Inside a robot joint, a flange closes the motor's rear and carries the rotor's fixed bearing, a 6805 (25 x 37 x 7 mm). Take the housing's seat as z = 0, positive away from the motor. The housing has an 82.6 mm bore, room for 105 mm above the seat and three M3 threads on a 96 mm circle, the first at 0°. The bearing occupies z = 1 to 8 and takes 120 N of thrust either way. Windings end at z = -2.5, and a brake star sweeps above z = 11. A 4 mm hardened post, 16 mm long from z = -1.5, guides the brake at 30.5 mm radius and 140°; it is pushed sideways with 80 N. At 180° and 36.5 mm, the motor's plug needs a 15 mm passage. A warm circuit board stands on three hexagon standoffs, whose studs pass through the flange into these threads and clamp it. Annual need: 90.

The bearing has to run true to the housing, so pilot, bearing seat and ring groove are turned in one chucking. The material is 6061 aluminium, which also carries the board's heat from its three posts into the housing.

The plate is 104 mm across and 5 mm thick, with a pilot 1.5 mm deep that stays 1 mm off the windings. The bearing is pushed in from the motor's side against a lip that covers 1.5 mm of its outer ring. A snap ring in a 37.8 mm groove closes the other side, so thrust is held both ways. The raised rim round the bearing ends at z = 10, 1 mm under the brake star.

The brake post is pressed into a reamed 3.98 mm hole through the full 6.5 mm, which gives it a long enough grip against the side push. The plug's hole is 15 mm.

The part in CadQuery (millimetres):

```python
"""Large rear flange. Holds the rotor's fixed bearing between a lip and a snap ring, so that the reducer's thrust is taken both ways. It carries the brake's post and leads the board's heat to the housing. The housing's seat lies at z = 76 here, and z points away from the motor."""

import math
import cadquery as cq

stator, rim, floor = (85, 63), 2.2, 76  # 85 x 17 motor
rear = (25, 37, 7)
rear_t = 5
post_r, post_turn = 48, 0
brake, leads = (30.5, 140), (36.5, 180)
lead_d = 15
BEARING_LIP = 1.5
SNAP_GROOVE = 1.3
SNAP_DEPTH = 0.4
CATCH_D = 4
CATCH_HOLE = CATCH_D - 0.02
FIT = 0.04
SEAT_FIT = 0.02
LEAD = 0.5
neck = stator[0] - 2 * rim + 2  # bore round the end windings, pilot of the rear flange
pilot_z, flange_top = floor - 1.5, floor + rear_t  # the two faces of the rear flange
rear_z = floor + 1
rear_top = rear_z + rear[2]
CLEAR = {3: 3.4}


def polar(radius, angle):
    return radius * math.cos(math.radians(angle)), radius * math.sin(math.radians(angle))


bore_groove = rear[1] + 2 * SNAP_DEPTH

pilot, seat, outside = (neck - FIT) / 2, (rear[1] + SEAT_FIT) / 2, post_r + 4
boss, boss_top = seat + 2.5, rear_top + 2

flange = (
    cq.Workplane("XZ")
    .polyline([
        (seat, pilot_z + 0.3), (seat + 0.3, pilot_z),
        (pilot - LEAD, pilot_z), (pilot, pilot_z + LEAD),
        (pilot, floor), (outside, floor),
        (outside, flange_top - 0.3), (outside - 0.3, flange_top),
        (boss, flange_top),
        (boss, boss_top - LEAD), (boss - LEAD, boss_top),
        (seat - BEARING_LIP, boss_top), (seat - BEARING_LIP, rear_top), (seat, rear_top),
    ])
    .close()
    .revolve(360, (0, 0, 0), (0, 1, 0))
)

snap_groove = (
    cq.Workplane("XY", origin=(0, 0, rear_z - SNAP_GROOVE))
    .circle(bore_groove / 2)
    .extrude(SNAP_GROOVE)
)

result = (
    flange.cut(snap_groove)
    .copyWorkplane(cq.Workplane("XY", origin=(0, 0, flange_top)))
    .polarArray(post_r, post_turn, 360, 3)
    .hole(CLEAR[3])
    .pushPoints([polar(*leads)])  # the motor's plug passes here
    .hole(lead_d)
    .pushPoints([polar(*brake)])
    .hole(CATCH_HOLE)
)
```
